Steel on steel squeaks and wears, so the eye that carries a swing's rope needs a lining. Take the middle of the eye as datum. Its wire is 9.525 mm thick on a 15 mm mean radius, in S355 with a zinc flake coat, and at the top it runs into a solid neck.

A snap hook of 9 mm wire hangs in the eye. The hook's opening is 13 mm wide and has to pass round wire and lining together. It rocks 90 degrees each way round the wire and tilts up to 25 degrees sideways.

The pull is up to 736 N at every full swing and 1,000 N at proof load. When the ropes go slack the hook may hop and land off centre. Nobody will oil it. Yearly quantity: 4,000.

No oil and a rocking steel hook call for nylon, PA6. A loose liner could creep out or be lost, so I injection mould it on to the coated eye. The price is that a worn one is renewed together with its eye.

It covers 270 degrees of the eye's inner side and ends about 4 mm short of the neck on each flank. It can creep that far round the eye, some 15 degrees, before the neck stops it. Even then nylon reaches 120 degrees up either side from the bottom, so a hook that hops falls back on nylon.

The back is round, 12.5 mm across, with 0.25 mm of running clearance a side in the hook. With no flanges, the hook can also tilt sideways without binding. I set the centre of that round 1.5 mm inward of the wire's, which puts 3 mm of nylon under the hook and spends none on the outer side. The lips reach 1 mm past the wire's middle, where they are still about 1.1 mm thick.

At 1,000 N the mean pressure is 1,000 / (9 × 12.5) = 8.9 MPa.

CAD program (CadQuery, mm):

```python
"""Bush. A lining moulded into the eye, its ends about 4 short of the neck; the snap hook rocks on its round back, sideways too.

Origin: the middle of the eye's lowest wire, EYE_R below the middle of the eye; z points up to the neck.
"""

import math

import cadquery as cq

ROD = 9.525
EYE_R = 15
HOOK_EYE = 13
BUSH_D, BUSH_ARC = HOOK_EYE - 0.5, 270  # across its back; degrees round the eye, up both sides toward the neck
BUSH_RISE, BUSH_LIP = 1.5, 1  # its round back lies above the wire's middle, which leaves 3 to wear; its lips reach below it

# half widths of the back and of the wire's groove at the lips
back_y = math.sqrt((BUSH_D / 2) ** 2 - (BUSH_RISE + BUSH_LIP) ** 2)
groove_y = math.sqrt((ROD / 2) ** 2 - BUSH_LIP**2)

section = (
    cq.Workplane("YZ")
    .moveTo(-back_y, -BUSH_LIP)
    .threePointArc((0, BUSH_RISE + BUSH_D / 2), (back_y, -BUSH_LIP))
    .lineTo(groove_y, -BUSH_LIP)
    .threePointArc((0, ROD / 2), (-groove_y, -BUSH_LIP))
    .close()
)
bush = section.revolve(BUSH_ARC, (0, EYE_R), (1, EYE_R)).rotate(
    (0, 0, EYE_R), (0, 1, EYE_R), -BUSH_ARC / 2
)

result = bush
```
